Dry dirt sucked up by a cleaning robot settles in this box, which a caretaker lifts out and tips into a bin. Take z = 0 on its seat, x = 0 and y = 0 at the robot's centre, x left, y rear.

It may fill x −200 to −42, y −110 to 60, up to z = 170. Two 28 mm pipes enter through the floor: the inlet at (−82, −60) and the outlet at (−135, 10). On the outlet stands a filter 50 mm across, whose top is at z = 127; it is changed from above by hand. A lid with a foam seal closes the top, and a carrying handle will straddle the box from front to rear. A foam bed 20 mm deep locates the foot. The fan pulls up to 8 kPa below the outside air. The contents can be gritty and sometimes damp. Build rate: 300 a year.

Tipping and rinsing call for a smooth, tough box without seams, and 300 a year doesn't pay for an injection tool. It is rotationally moulded in HDPE, which also lets pipes and handle be welded on.

The body is 130 × 150 × 147 mm with 4 mm walls, about 2.3 L inside. Its sides taper 1.5° both ways from half height, so the mould opens there and the foot drops easily into the foam bed. Corners of 24 mm leave no pockets for dirt.

The mouth is 100 × 118 mm with 16 mm corners. It spans x −163 to −63, so the 50 mm filter passes with 3 mm to spare at its side, and a hand can reach it. Its upper edge is chamfered to lead the seal in. The filter's top stays 8 mm below the lid's plug.

At 8 kPa the nearly square walls draw in by only about 1 mm, by estimate, so they need no ribs.

CAD program (CadQuery, mm):

```python
"""Dust box. Here z = 0 is the floor that the robot drives on, so the box's seat lies at z = 403 (TANK_Z); x and y are as in the brief."""

import cadquery as cq

THIN = 2
SHELF_Z = 398
MAT_T = 3
TANK_Z, TANK_WALL, TANK_R, TANK_DRAFT = SHELF_Z + THIN + MAT_T, 4, (24, 10), 1.5
DUST_BOX = ((-178, -48), (-96, 54), 550)
DUST_MOUTH = ((-163, -63), (-80, 38))
MOUTH_R = 16
MOUTH_LEAD = 1
DUST_PORTS = [(-82, -60), (-135, 10)]
RISER = (28, 2)


def level(z):
    return cq.Workplane("XY", origin=(0, 0, z))


def span(x, y, r):
    """A rectangle between limits, with round corners."""
    return (
        cq.Sketch()
        .push([(sum(x) / 2, sum(y) / 2)])
        .rect(x[1] - x[0], y[1] - y[0])
        .reset()
        .vertices()
        .fillet(r)
    )


def grown(limits, by):
    return limits[0] - by, limits[1] + by


def tank_body(size, wall=0):
    """A tank as a solid, drafted both ways from half its height; with a wall, the room inside it."""
    x, y, top = size
    middle = (TANK_Z + top) / 2
    return (
        level(middle)
        .placeSketch(span(grown(x, -wall), grown(y, -wall), TANK_R[0] - wall))
        .extrude((top - TANK_Z) / 2 - wall, taper=TANK_DRAFT)
        .faces(">Z")
        .edges()
        .fillet(TANK_R[1] - wall)
        .mirror("XY", (0, 0, middle), union=True)
    )


def tank(size):
    return tank_body(size).cut(tank_body(size, TANK_WALL))


def tank_mouth(mouth, top):
    """The opening through a tank's top, with a lead-in around its rim."""
    opening = level(top).placeSketch(span(*mouth, MOUTH_R)).extrude(-TANK_WALL)
    rim = span(*(grown(limits, 2) for limits in mouth), MOUTH_R + 2)
    lead = (
        level(top - MOUTH_LEAD)
        .placeSketch(span(*mouth, MOUTH_R), rim.moved(cq.Location((0, 0, 2))))
        .loft(ruled=True)
    )
    return opening, lead


def make_dust_box():
    opening, lead = tank_mouth(DUST_MOUTH, DUST_BOX[2])
    ports = level(TANK_Z).pushPoints(DUST_PORTS).circle((RISER[0] + 0.1) / 2).extrude(TANK_WALL)
    return tank(DUST_BOX).cut(opening).cut(lead).cut(ports)


result = make_dust_box()
```
